- In a candy machine, this part catches a paper stick lying level, swings it to hang down, and gives it up to a robot's grip. 200 a year.
- Datum: the swing axis. The stick's axis crosses it at right angles.
- Drive: 8 mm shaft with a 0.5 mm flat, reaching from 20 on one side of the stick's axis to 8.5 past it.
- Stick: 8 x 290, 7 g. It is pushed in level until its end is 38.5 from the swing axis, and may arrive a few millimetres off line.
- It must hang without falling. The robot holds it with three silicone O-rings, 7.5 x 1.5, and has to win the pull.
- Hanging down, the holder has a floor 70.5 below the axis.
- An inductive home sensor looks at it from the side, 30 from the axis and 10.5 from the stick's line.
- Paper touches it; sugar dust.

It is a round part with a socket at one end and a cross hole at the other, so I turn it from 20 mm 6061 bar.

The mouth opens to 17 mm and narrows at 35°, which lets a stick up to 4 mm off line find its way in. The bore is 8.3 mm, with its seat at 37 mm, 1.5 mm beyond the stick's end, so the pusher never jams the stick.

One O-ring of 7.5 × 1.5 mm sits in a 10.7 mm groove and is squeezed by a tenth. That is ample for 7 g, and the robot's three rings win the pull, but only because the socket is vented. In a blind one, over the stick's last 8.5 mm the ring shuts air in and the stick squeezes it to less than a quarter, which pushes back with over 15 N if the ring is tight, and suction then holds the stick against the robot. So a 2 mm hole goes through one wall, 42 mm from the swing axis, between seat and ring, deburred inside. The stick passes over it, but the 0.15 mm gap round the stick still lets air through.

The body reaches 62 mm from the axis and clears the floor by 8.5 mm. Below the seat it is solid, so the sensor at 30 mm sees full metal at a gap of 0.5 mm.

The cross hole is reamed to 8 mm. An M4 set screw from the tail presses on the shaft's flat.

CAD program (build123d, mm):

```python
"""Stick holder."""

from math import radians, tan
from build123d import *

LINK_T = 14
SMALL = dict(motor=42, case=36, length=36, pilot=22, screw=3, circle=28, shaft=8, key=2, end=3, washer=12, stop=14, cap=25, cap_screws=9, seat=LINK_T, floor=4)
STICK_BORE = 8.3
GRIP_GROOVE = 10.7
HOLDER_D = 20
HOLDER_SEAT = 37
HOLDER_L = 62
HOLDER_TAIL = 12


def side(x):
    """Upright plane that faces right; its sketches are in y and z."""
    return Plane.YZ.offset(x)


def level(z):
    return Plane.XY.offset(z)


def turned_over(plane):
    """The same plane facing the other way, with its first axis kept."""
    return Plane(plane.origin, plane.x_dir, -plane.z_dir)


def outline(*points):
    """Closed sketch through (u, v) or (u, v, corner radius)."""
    with BuildSketch() as sketch:
        Polygon(*[p[:2] for p in points], align=None)
        for u, v, r in [p for p in points if len(p) == 3 and p[2]]:
            fillet(sketch.vertices().sort_by_distance((u, v, 0))[0], r)
    return sketch.sketch


def discs(points, d):
    with BuildSketch() as sketch:
        with Locations(*points):
            Circle(d / 2)
    return sketch.sketch


def cut(plane, sketch, depth):
    """Pocket sunk from the plane, against its normal."""
    extrude(plane * sketch, amount=depth, dir=-plane.z_dir, mode=Mode.SUBTRACT)


def holes(plane, points, d, depth):
    cut(plane, discs(points, d), depth)


def turned(*profile):
    """Revolves (radius, z) or (radius, z, corner radius) about Z."""
    revolve(Plane.XZ * outline(*profile), Axis.Z)


def stick_socket(seat, mouth, mouth_r, rings):
    """Profile of a funnel mouth, a bore and O-ring grooves, from the mouth down to the seat."""
    r, groove_r = STICK_BORE / 2, GRIP_GROOVE / 2
    grooves = [p for z in rings[::-1] for p in ((r, z + 1), (groove_r, z + 1), (groove_r, z - 1), (r, z - 1))]
    return [(mouth_r, mouth), (r, mouth - (mouth_r - r) / tan(radians(35))), *grooves, (r, seat)]


r = HOLDER_D / 2
with BuildPart() as holder:
    turned((0, -HOLDER_TAIL), (r - 1, -HOLDER_TAIL), (r, 1 - HOLDER_TAIL), (r, HOLDER_L - 0.5), (r - 0.5, HOLDER_L),
           *stick_socket(HOLDER_SEAT, HOLDER_L, r - 1.5, (HOLDER_SEAT + 10,)), (0, HOLDER_SEAT))
    holes(side(r), [(0, 0)], SMALL["shaft"], HOLDER_D)
    holes(turned_over(level(-HOLDER_TAIL)), [(0, 0)], 4, HOLDER_TAIL)
    holes(side(r), [(0, HOLDER_SEAT + 5)], 2, r)  # vents the socket between seat and O-ring

result = holder.part
```
